Please design the skeleton of a toy quadcopter, which sits inside a foam body. Millimetres; z from the floor, y to the nose, origin amid the rotors.

- Motors, 7 dia x 16.7, upright: tops at z 27 at (0, ±52.5), z 21 at (±46.2, 0). Each sends two 0.6 wires to the board, with a 4.2 x 3 plug on their end. A 9 dia cap ends 4 below each top; its four lugs, at 45°, catch 2.9 lower.
- Battery, up to 43 x 20.5 x 8.2, from below. Its hatch's inner face is at z 13; its M1.6 insert at (0, 22.15, 15.7).
- Board, 31 x 38: underside z 27.2, 1.4 screws at (12.8, -16.2) and (-12.8, 9.8). The battery's socket, 3.8 x 6.6, hangs from it on a flying lead and goes down at (-13.8, 16).
- Cover: lands at z 32.5, 1.4 screws at (±10.6, ±22).
- Switch knob, 3.4 x 3.9: passes through at (13.7, 10.5), and slides 1 each way along y.
- Lamps, 3.8 dia: one lies over the root of each arm and shines outward, its axis at z 25.7 at nose and tail, z 24 at the wings.

A landing loads each motor with 5.5 N downward. Keep the 47.6 circles round the motors open to air. Between the arms there is room for 34.6 x 50.6. We need 60,000 a year.

Sixty thousand a year pays for one injection moulding in place of a tray with four arms screwed on. Polypropylene is light and bends before it breaks.

A 0.75 mm deck at z 23 parts board from battery. The bay below is 43.5 x 21.5 mm, which clears the largest cell. Posts rise to the cover and the board, with 1.05 mm pilot holes, three quarters of the screw.

At the tray's side, a wing motor's 5.5 N acts on a 29 mm lever: 160 N mm. Arms 4 mm wide and 4.8 mm deep carry it into twin girders, which cross the deck to the opposite arm. The wing arms step down 6 mm to their lower motors.

Each arm is slim, to leave the air free, and hollow from below. Pairs of ribs about 1.1 mm apart grip the two wires, 1.2 mm together. The sleeves close to 6.9 mm at the foot to press on the 7 mm motors, and are slotted for cooling. Four nubs on each catch the cap's lugs.

CAD program (build123d, mm):

```python
"""Frame."""

import functools
import math
from build123d import *

NOSE_REACH = 52.5  # nose and tail rotors from the middle
WING_REACH = 46.2
WING_DROP = 6  # the wing rotors stand lower, in the thin wing
DUCT_D = 47.6
KEEL_Z = 13
SCREW_PILOT = 1.05
PILOT_DEPTH = 5
COVER_SCREWS = [(x, y) for y in (22, -22) for x in (10.6, -10.6)]
POST_TOP, POST_D, POST_CORE_D = 32.5, 3.4, 1.7
WALL, DRAFT, BOSS_DRAFT, LEAD_IN = 0.9, 0.5, 0.7, 0.4
TRAY_W, TRAY_L, TRAY_R, DECK_TOP, DECK_T = 34, 50, 2.5, 23, 0.75
DECK_UNDER = DECK_TOP - DECK_T
BAY_W, BAY_L, BAY_WALL = 21.5, 43.5, 0.8  # between flat walls, for a pack of up to 20.5 x 43
BAY_REAR = BAY_WALL - TRAY_L / 2
GUIDE, BULKHEAD = (24, 5), (17, 7.5)  # length and depth of the walls beside and before the battery
GIRDER_TOP, HAUNCH_H = 26.8, 3.4  # the collars' cheeks run on over the deck, from each arm to the opposite one
VENT, VENT_PITCH = (6.5, 13), (14, 22)  # in the deck over the battery
LEDGE_X, LEDGE_L, LEDGE_T = 12.7, 1.7, 0.9  # in the rear corners, for the hatch's tabs
STOP, STOP_YS = 0.8, (-19.5, 0)  # ribs on the side walls that the hatch shuts against
NAIL_NOTCH_X, NAIL_NOTCH = 9, (6, 1.6)  # in the front rim; it also clears the hatch's gate scar
STANDOFF_D, PEG_D = 3.2, 1.6
PLAY = 0.2  # round what passes through the deck
ARM_W, ARM_H, ARM_CHAMFER = 4, 4.8, 0.5
CHANNEL_W = 1.8  # for the motor's leads
PINCH_GAP, PINCH_D, PINCH_FROM_ROTOR = 1.05, 1.1, (10.5, 19.5)  # pairs of ribs in the channel that grip the leads
COLLAR_WINDOW, FLOOR_WINDOW = 3.4, (4.4, 3.2)  # let the motor's plug through
CRANK_FROM, CRANK_TO = 30.5, 34
COLLAR_W, COLLAR_END = 6.2, 22  # its end, from the rotor's axis
RIB_END, RIB_FOOT = 9.3, 8.7  # the rib that hides the leads: its end from the rotor's axis, and its lower edge
SLEEVE_D, SLEEVE_FLOOR, SLEEVE_DRAFT, SLEEVE_CHAMFER = 9, 9.2, 0.8, 0.6
STUB_D, STUB_FOOT, STUB_HOLE_D = 5.2, 8, 3.4
SLOT_W, SLOT_TOP, SLOT_R, SHUT_OFF = 1.8, 15, 3.3, 3
CAP_H = 4.9
LUG_PLAY = 0.05
NUB_W, NUB_PROUD, NUB_L = 0.8, 0.4, 2.7  # four on each sleeve, for the lugs to snap over
MARK_D, MARK_H, MARK_PITCH = 0.6, 0.15, 1.2  # one dot on propellers A and on their arms, two for B
MARK_ON_ARM = 9
MOTOR_D, MOTOR_L = 7, 16.7
MOTOR_PRESS, MOTOR_LAND, SEAT_DRAFT = 0.1, 2, 1  # the seats are straight for this length, and open out with draft beyond
MOTOR_TOP = DECK_TOP + CAP_H - WALL
BOARD_Z = 27.2
BOARD_SCREWS = [(12.8, -16.2), (-12.8, 9.8)]
BOARD_PEGS = [(13, 17), (-13, -17)]
SWITCH_AT = (13.7, 10.5)
SWITCH_TRAVEL = 2
KNOB_SIZE = (3.4, 3.9, 9.8)
KNOB_R, KNOB_PLAY = 0.5, 0.3
BATTERY_Y = BAY_REAR + BAY_L / 2
LANE_X = -13.8
SOCKET_SIZE = (3.8, 6.6, 7)
INLET_Y = 16
HATCH_T = 1
TUBE_H = 2.7
INSERT_D, INSERT_L, INSERT_BOSS_D, INSERT_CORE_D = 2.6, 3, 5.2, 3.2
HATCH_SCREW_AT = (0, (BAY_L + BAY_WALL) / 2)  # midway between the bulkhead and the front wall
CENTRED_UP = (Align.CENTER, Align.CENTER, Align.MIN)
CENTRED_DOWN = (Align.CENTER, Align.CENTER, Align.MAX)
ARMS = {"nose": (90, NOSE_REACH, 0), "right": (0, WING_REACH, WING_DROP), "tail": (270, NOSE_REACH, 0), "left": (180, WING_REACH, WING_DROP)}  # heading, reach, drop


def slope(angle):
    return math.tan(math.radians(angle))


def taper(height):
    """What draft adds to the radius of a boss or core pin."""
    return height * slope(BOSS_DRAFT)


def collar_top(drop):
    return DECK_TOP - drop / 2


def arm_root(drop):
    """Where an arm leaves the tray."""
    return (TRAY_W if drop else TRAY_L) / 2


def marks(count, x, z):
    """The dots that tell a propeller's hand, in a row along x."""
    with BuildPart() as dots:
        with Locations((x, 0, z)):
            with GridLocations(MARK_PITCH, 0, count, 1):
                Cylinder(MARK_D / 2, 2 * MARK_H)
    return dots.part


def arm_stations(reach, drop):
    """Along an arm: distance from the middle, and the height of its back."""
    crank = [(CRANK_FROM, collar_top(drop)), (CRANK_TO, DECK_TOP - drop)] if drop else []
    return [(reach - COLLAR_END - COLLAR_W / 2, collar_top(drop)), *crank, (reach - MOTOR_D / 2, DECK_TOP - drop)]


def nub():
    """On a sleeve whose top is z = 0. The lug's bar rides over its chamfer and catches under its square end."""
    with BuildPart() as catch:
        with BuildSketch():
            with Locations((SLEEVE_D / 2 + NUB_PROUD, 0)):
                Rectangle(NUB_PROUD + WALL / 2, NUB_W, align=(Align.MAX, Align.CENTER))
        extrude(amount=-NUB_L, taper=BOSS_DRAFT)
        chamfer(catch.edges().group_by(Axis.Z)[-1].sort_by(Axis.X)[-1], NUB_PROUD + LUG_PLAY)
    return catch.part


def arm(reach, drop):
    """Along +x: collar, beam, rib and motor sleeve, all solid."""
    top, root = DECK_TOP - drop, arm_root(drop) - WALL / 2
    half, lean = ARM_W / 2, slope(DRAFT)
    with BuildPart() as beam:
        for x, back in arm_stations(reach, drop):
            with BuildSketch(Plane.YZ.offset(x)):
                side = [(half - (ARM_H - ARM_CHAMFER) * lean, back - ARM_H), (half, back - ARM_CHAMFER), (half - ARM_CHAMFER, back)]
                Polygon(*side, *[(-y, z) for y, z in side[::-1]], align=None)
        loft(ruled=True)
        with BuildSketch(Plane.XY.offset(collar_top(drop))) as collar:
            with Locations((root, 0)):
                Rectangle(reach - COLLAR_END - root, COLLAR_W, align=(Align.MIN, Align.CENTER))
            fillet(collar.vertices().group_by(Axis.X)[-1], COLLAR_W / 2 - 0.5)
        extrude(amount=KEEL_Z - collar_top(drop), taper=DRAFT)
        with BuildSketch(Plane.XY.offset(top - ARM_H)):
            with Locations((reach - RIB_END, 0)):
                Rectangle(RIB_END, ARM_W - 2 * (ARM_H - ARM_CHAMFER) * lean, align=(Align.MIN, Align.CENTER))
        extrude(amount=RIB_FOOT + ARM_H - DECK_TOP, taper=DRAFT)
        with BuildSketch(Plane.XZ.shift_origin((reach, 0, -drop))):
            low = SLEEVE_D / 2 - (DECK_TOP - SLEEVE_FLOOR) * slope(SLEEVE_DRAFT)
            stub = [(0, STUB_FOOT), (STUB_D / 2, STUB_FOOT), (STUB_D / 2 + taper(SLEEVE_FLOOR - STUB_FOOT), SLEEVE_FLOOR)]
            Polygon(*stub, (low - SLEEVE_CHAMFER, SLEEVE_FLOOR), (low, SLEEVE_FLOOR + SLEEVE_CHAMFER), (SLEEVE_D / 2, DECK_TOP), (0, DECK_TOP), align=None)
        revolve(axis=Axis((reach, 0, 0), (0, 0, 1)))
        with Locations((reach, 0, top)):
            with PolarLocations(0, 4, 45):
                add(nub())
        add(marks(2 if drop else 1, reach - MARK_ON_ARM, top))
    return beam.part


def girders(reach, drop):
    """Along +x: a collar's two cheeks, which rise beside the lamp and run over the deck to the middle."""
    root, foot, cheek = arm_root(drop), reach - DUCT_D / 2, COLLAR_W / 2 - WALL / 2
    with BuildPart() as pair:
        for start, end, base in ((0, root, DECK_TOP), (root - WALL / 2, foot, collar_top(drop))):
            with BuildSketch(Plane.YZ.offset(start)):
                with Locations((cheek, base), (-cheek, base)):
                    Trapezoid(WALL - 2 * (base - collar_top(drop)) * slope(DRAFT), GIRDER_TOP - base, 90 - DRAFT, align=(Align.CENTER, Align.MIN))
            extrude(amount=end - start)
        split(bisect_by=Plane((root, 0, GIRDER_TOP), z_dir=(GIRDER_TOP - collar_top(drop), 0, foot - root)), keep=Keep.BOTTOM)
    return pair.part


def pinch_ribs(reach, drop):
    """They hang in an arm's channel, and narrow toward its mouth to lead the wires in."""
    with BuildPart() as ribs:
        for away in PINCH_FROM_ROTOR:
            back = collar_top(drop) if reach - away < CRANK_FROM else DECK_TOP - drop
            with Locations((reach - away, 0, back - WALL)):
                with GridLocations(0, PINCH_GAP + PINCH_D, 1, 2):
                    Cone(PINCH_D / 2 - taper(ARM_H), PINCH_D / 2, ARM_H - WALL - LEAD_IN, align=CENTRED_DOWN)
        chamfer([e for f in ribs.faces().filter_by(Plane.XY) if f.normal_at().Z < 0 for e in f.edges()], LEAD_IN / 2)
    return ribs.part


def sleeve_bore(reach, drop):
    """The motor's seat, with a lead-in and a ledge."""
    r, ledge = (MOTOR_D - MOTOR_PRESS) / 2, MOTOR_TOP - MOTOR_L
    with BuildPart() as bore:
        with BuildSketch(Plane.XZ.shift_origin((reach, 0, -drop))):
            mouth = r + (DECK_TOP - LEAD_IN - ledge - MOTOR_LAND) * slope(SEAT_DRAFT)
            seat = [(r, ledge), (r, ledge + MOTOR_LAND), (mouth, DECK_TOP - LEAD_IN), (mouth + LEAD_IN / 4, DECK_TOP)]
            Polygon((0, STUB_FOOT), (STUB_HOLE_D / 2, STUB_FOOT), (STUB_HOLE_D / 2 + taper(ledge - STUB_FOOT), ledge), *seat, (0, DECK_TOP), align=None)
        revolve(axis=Axis((reach, 0, 0), (0, 0, 1)))
    return bore.part


def arm_hollows(reach, drop):
    """Open downward: the leads' way from the motor's foot to the collar and up through it, and the sleeve's cooling slots."""
    stations, floor = arm_stations(reach, drop), STUB_FOOT - drop - 1
    with BuildPart() as hollow:
        for x, back in [stations[0], *[(x - WALL / 2, back) for x, back in stations[1:-1]], stations[-1]]:
            with BuildSketch(Plane.YZ.offset(x)):
                roof, flare = back - WALL, CHANNEL_W / 2 - (back - WALL - floor) * slope(DRAFT)
                Polygon((-CHANNEL_W / 2, floor), (CHANNEL_W / 2, floor), (flare, roof), (-flare, roof), align=None)
        loft(ruled=True)
        split(bisect_by=Plane((reach - SLEEVE_D / 2 - 0.05, 0, DECK_TOP - drop), z_dir=(1, 0, slope(DRAFT))), keep=Keep.BOTTOM)
        with BuildSketch(Plane.XY.offset(collar_top(drop) - WALL)) as collar:
            with Locations((arm_root(drop), 0)):
                Rectangle(reach - COLLAR_END - arm_root(drop) - WALL, COLLAR_W - 2 * WALL, align=(Align.MIN, Align.CENTER))
            fillet(collar.vertices().group_by(Axis.X)[-1], COLLAR_W / 2 - WALL - 0.5)
        extrude(amount=KEEL_Z - collar_top(drop), taper=-DRAFT)
        with Locations((arm_root(drop), 0, collar_top(drop))):
            Box(COLLAR_WINDOW, COLLAR_W - 2 * WALL, WALL, align=(Align.MIN, Align.CENTER, Align.MAX))
        with BuildSketch(Plane.XY.offset(MOTOR_TOP - MOTOR_L - drop)):  # through the ledge
            with Locations((reach - WALL, 0)):
                Rectangle(SLEEVE_D / 2, CHANNEL_W - 0.2, align=(Align.MAX, Align.CENTER))
                RectangleRounded(*FLOOR_WINDOW, LEAD_IN)
        extrude(amount=floor - MOTOR_TOP + MOTOR_L + drop, taper=-DRAFT)
        with Locations((reach, 0, SLOT_TOP - drop)):
            with PolarLocations(0, 3, -90, 270):
                add(slot_blade(floor - SLOT_TOP + drop))
    return hollow.part


def slot_blade(length):
    """A slot in the wall round a motor, from its closed end along z. It leans inward, for the mould to shut on."""
    with BuildPart() as blade:
        for z in (0, length):
            lean = abs(z) * slope(SHUT_OFF)
            with BuildSketch(Plane.XY.offset(z)):
                with Locations((SLOT_R - lean, 0)):
                    Rectangle(SLEEVE_D / 2 - SLOT_R + 0.3 + 2 * lean, SLOT_W + lean / 2, align=(Align.MIN, Align.CENTER))
        loft()
    return blade.part


def tray_mouth(z, inset=0.0):
    """The inside of the tray's walls at a height."""
    grow = (DECK_UNDER - z) * slope(DRAFT) - BAY_WALL - inset
    with BuildSketch(Plane.XY.offset(z)) as outline:
        RectangleRounded(TRAY_W + 2 * grow, TRAY_L + 2 * grow, TRAY_R + grow)
    return outline.sketch


def rear_corners(z, grow=0.0):
    """In plan: what the ledges take of the tray's mouth."""
    with BuildSketch(Plane.XY.offset(z)) as corners:
        with Locations((LEDGE_X - grow, BAY_REAR + LEDGE_L + grow)):
            Rectangle(TRAY_W / 2 - LEDGE_X, 2 * LEDGE_L, align=(Align.MIN, Align.MAX))
        mirror(about=Plane.YZ)
    return corners.sketch


def deck_windows():
    """Over the ledges, so that the mould can form their backs."""
    with BuildPart() as windows:
        with BuildSketch(Plane.XY.offset(DECK_TOP)):
            add(tray_mouth(DECK_UNDER))
            add(rear_corners(0, PLAY), mode=Mode.INTERSECT)
        extrude(amount=KEEL_Z - HATCH_T + LEDGE_T - DECK_TOP, taper=DRAFT)
    return windows.part


def pilot_hole(depth):
    """For a screw that comes from above; its mouth is z = 0."""
    with BuildPart() as hole:
        Cone((SCREW_PILOT - taper(depth)) / 2, (SCREW_PILOT + taper(depth)) / 2, depth, align=CENTRED_DOWN)
    return hole.part


def pilot_holes():
    with BuildPart() as holes:
        with Locations(*[(x, y, POST_TOP) for x, y in COVER_SCREWS]):
            add(pilot_hole(PILOT_DEPTH))
        with Locations(*[(x, y, BOARD_Z) for x, y in BOARD_SCREWS]):
            add(pilot_hole(BOARD_Z - DECK_UNDER))
        depth = DECK_TOP - KEEL_Z - TUBE_H - INSERT_L - 2 * BAY_WALL
        with Locations((*HATCH_SCREW_AT, DECK_TOP)):  # cores the insert's boss
            Cone(INSERT_CORE_D / 2 - taper(depth), INSERT_CORE_D / 2, depth, align=CENTRED_DOWN)
    return holes.part


def post_cores():
    depth = POST_TOP - PILOT_DEPTH - WALL - DECK_UNDER
    with BuildPart() as cores:
        with Locations(*[(x, y, DECK_UNDER) for x, y in COVER_SCREWS]):
            Cone(POST_CORE_D / 2, POST_CORE_D / 2 - taper(depth), depth, align=CENTRED_UP)
    return cores.part


@functools.cache
def make_frame():
    """One moulding: battery bay under a girdered deck, posts for the cover, and four arms with their motor sleeves."""
    rim, boss = KEEL_Z - HATCH_T, KEEL_Z + TUBE_H
    with BuildPart() as frame:
        with BuildSketch(Plane.XY.offset(DECK_TOP)):
            RectangleRounded(TRAY_W, TRAY_L, TRAY_R)
        extrude(amount=rim - DECK_TOP, taper=DRAFT)
        extrude(tray_mouth(DECK_UNDER), amount=rim - DECK_UNDER, taper=-DRAFT, mode=Mode.SUBTRACT)
        with BuildPart():  # the deck's windows leave ledges of these
            extrude(rear_corners(rim), amount=DECK_UNDER - rim, dir=(0, 0, 1))
            extrude(tray_mouth(rim, -WALL / 2), amount=DECK_UNDER - rim, mode=Mode.INTERSECT)
        with BuildSketch(Plane.XY.offset(DECK_UNDER)):  # flat walls beside the battery
            with Locations((0, BATTERY_Y)):
                with GridLocations(BAY_W + BAY_WALL, 0, 2, 1):
                    Rectangle(BAY_WALL, GUIDE[0])
        extrude(amount=-GUIDE[1], taper=DRAFT)
        with BuildSketch(Plane.XY.offset(DECK_UNDER)):  # and before it
            with Locations((0, BAY_REAR + BAY_L + BAY_WALL / 2)):
                Rectangle(BULKHEAD[0], BAY_WALL)
        extrude(amount=-BULKHEAD[1], taper=DRAFT)
        with BuildSketch(Plane.XY.offset(DECK_UNDER)):  # haunches under the wings' girders
            lane = (TRAY_W - BAY_W) / 2 - BAY_WALL
            with GridLocations(BAY_W + BAY_WALL + lane, COLLAR_W - WALL, 2, 2):
                Rectangle(lane, BAY_WALL)
        extrude(amount=-HAUNCH_H, taper=DRAFT)
        with BuildSketch(Plane.XY.offset(DECK_UNDER)):  # the hatch's stops
            with Locations(*[(side * (TRAY_W / 2 - BAY_WALL), y) for y in STOP_YS for side in (1, -1)]):
                Rectangle(1.5 * STOP, WALL)
        extrude(amount=KEEL_Z - DECK_UNDER, taper=DRAFT)
        with Locations((NAIL_NOTCH_X, TRAY_L / 2, rim)):
            Box(NAIL_NOTCH[0], 2 * WALL, NAIL_NOTCH[1], align=CENTRED_UP, mode=Mode.SUBTRACT)
        with Locations((*HATCH_SCREW_AT, boss)):
            Cone(INSERT_BOSS_D / 2 - taper(DECK_UNDER - boss), INSERT_BOSS_D / 2, DECK_UNDER - boss, align=CENTRED_UP)
            Cone(INSERT_D / 2, INSERT_D / 2 - taper(INSERT_L + BAY_WALL), INSERT_L + BAY_WALL, align=CENTRED_UP, mode=Mode.SUBTRACT)
        for spots, d, top in ((COVER_SCREWS, POST_D, POST_TOP), (BOARD_SCREWS, STANDOFF_D, BOARD_Z), (BOARD_PEGS, PEG_D, BOARD_Z)):
            with Locations(*[(x, y, DECK_TOP) for x, y in spots]):
                Cone(d / 2 + taper(top - DECK_TOP), d / 2, top - DECK_TOP, align=CENTRED_UP)
        for heading, reach, drop in ARMS.values():
            with Locations(Rot(0, 0, heading)):
                add(arm(reach, drop))
                add(sleeve_bore(reach, drop), mode=Mode.SUBTRACT)
                add(arm_hollows(reach, drop), mode=Mode.SUBTRACT)
                add(girders(reach, drop))
                add(pinch_ribs(reach, drop))
        with BuildSketch(Plane.XY.offset(DECK_TOP)):  # for the knob, the flying lead's socket and the battery's heat
            with Locations(SWITCH_AT):
                RectangleRounded(KNOB_SIZE[0] + 2 * KNOB_PLAY, KNOB_SIZE[1] + SWITCH_TRAVEL + 2 * KNOB_PLAY, KNOB_R)
            with Locations((LANE_X, INLET_Y)):
                RectangleRounded(SOCKET_SIZE[0] + 2 * PLAY, SOCKET_SIZE[1] + 2 * PLAY, LEAD_IN)
            with GridLocations(*VENT_PITCH, 2, 2):
                RectangleRounded(*VENT, TRAY_R / 2)
        extrude(amount=-DECK_T, mode=Mode.SUBTRACT)
        add([deck_windows(), pilot_holes(), post_cores()], mode=Mode.SUBTRACT)
    return frame.part


result = make_frame()
```
